Drivers bend the lead sharply where it leaves the connector's handle, every day and also at −25 °C. This part must spread that bend.

The handle ends in a wall 2.5 mm thick with a 19.6 mm hole; its outer face is the datum. The handle is two shells that close round the part, with a room 33 mm across behind the wall. The lead is 14 mm in diameter and square to the wall. A clamp 63 mm inside takes the pull, so only bending arrives here. A 2 mm cord from the dust cap is to be tied round the part within 10 mm of the wall, and must not slide off. Outside, the length is free. 30,000 are needed a year.

A bend is spread by stiffness that fades along the lead. The boot therefore tapers from 25 mm across at the handle to 17 mm at its end, 40 mm out. Five grooves, each 2 mm wide, cut it down to 16.6 mm and leave 1.5 mm of rubber over the lead, so it flexes as a row of rings. The groove nearest the handle also takes the cap's cord.

Since the shells close round it, the boot needs no fastener: a neck 20 mm across fills the wall's hole with 0.4 mm of squeeze, between flanges of 25 mm. The bore is 13.6 mm, snug on the lead.

EPDM stays flexible in frost and stands sunlight. It is pressed round a mandrel in a mould parted lengthwise, which frees the grooves.

CAD program (CadQuery, mm):

```python
"""Boot."""

import cadquery as cq

WALL = 2.5
LEAD_D = 14
BOOT_R = 10
BOOT_L = 40

r = LEAD_D / 2 - 0.2
boot = (
    cq.Workplane("XZ")
    .polyline([
        (r, -BOOT_L), (r + 1.7, -BOOT_L), (BOOT_R + 2.5, 0), (BOOT_R, 0), (BOOT_R, WALL),
        (BOOT_R + 2.5, WALL), (BOOT_R + 2.5, WALL + 4), (r, WALL + 4),
    ])
    .close()
    .revolve(360, (0, 0), (0, 1))
)

# grooves that let it flex
for z in range(-5, 10 - BOOT_L, -6):
    groove = (
        cq.Workplane("XY", origin=(0, 0, z - 2))
        .circle(2 * BOOT_R)
        .circle((LEAD_D + 2.6) / 2)
        .extrude(2)
    )
    boot = boot.cut(groove)

result = boot
```
